- Links the armature of a magnetic brake to its hub: it carries the holding torque without play and draws the armature off when the brake is released.
- Armature: four 4 mm rivets on a 75 mm circle. Hub: four M4 screws on the same circle, turned 45° from the rivets.
- Travel: 0.3 mm along the axis. The part is unstressed when released and loaded when the brake is shut.
- Force when shut: more than the 180 N of pull that may remain with the coil on. It must not keep the 560 N of pull across the open gap from closing the brake.
- Torque: 39 Nm.
- The hub's 43.9 mm barrel passes through the middle; a fixed sleeve of 107 mm bore surrounds it.
- 1,200 a year.

Stiff in its plane and soft across it: that is a flat ring, fixed alternately to the two parts. I cut it by laser from hardened spring strip, 0.76 mm thick, and black it. No bending or later heat treatment can warp it.

The ring is 92 mm outside and 58 mm inside, so the 75 mm hole circle runs along the middle of a 17 mm band. Rivets and screws divide it into eight short beams. I estimate 800 N/mm together, or 240 N at 0.3 mm, which clears the 180 N; the rate is to be measured. Treated as beams built in at both ends, 22 to 30 mm long, they bend at about 150 to 290 MPa, low for spring steel.

Torque is a small matter: 39 Nm at 37.5 mm is 1,040 N, shared by eight spans, about 14 MPa across a screw hole. Holes are 4.1 mm for rivets and 4.5 mm for screws.

The part in FreeCAD (millimetres):

```python
"""Brake spring. Riveted to the armature and screwed to the hub in turn: it carries the torque, and the closed armature bends it by the gap."""

import math
import FreeCAD as App
import Part
from FreeCAD import Vector

CLEAR = {2.5: 2.7, 3: 3.4, 4: 4.5, 5: 5.5}
BRAKE_M = 4
SPRING_D, SPRING_BORE, SPRING_T, SPRING_POINTS = 92, 58, 0.76, 4  # 800 N a mm
RIVET_HOLE = 4.1
RIVET_CIRCLE = 75


def polar(r, angle):
    return r * math.cos(math.radians(angle)), r * math.sin(math.radians(angle))


def circle_of(d, count, first=0):
    return [polar(d / 2, first + k * 360 / count) for k in range(count)]


def hole(d, x=0, y=0):
    return Part.makeCylinder(d / 2, SPRING_T + 2, Vector(x, y, -1))


HUB_SCREWS, ARMATURE_RIVETS = circle_of(RIVET_CIRCLE, SPRING_POINTS), circle_of(RIVET_CIRCLE, SPRING_POINTS, 180 / SPRING_POINTS)

spring = Part.makeCylinder(SPRING_D / 2, SPRING_T)
spring = spring.cut(hole(SPRING_BORE))
for x, y in ARMATURE_RIVETS:
    spring = spring.cut(hole(RIVET_HOLE, x, y))
for x, y in HUB_SCREWS:
    spring = spring.cut(hole(CLEAR[BRAKE_M], x, y))

result = spring
Part.show(result)
```
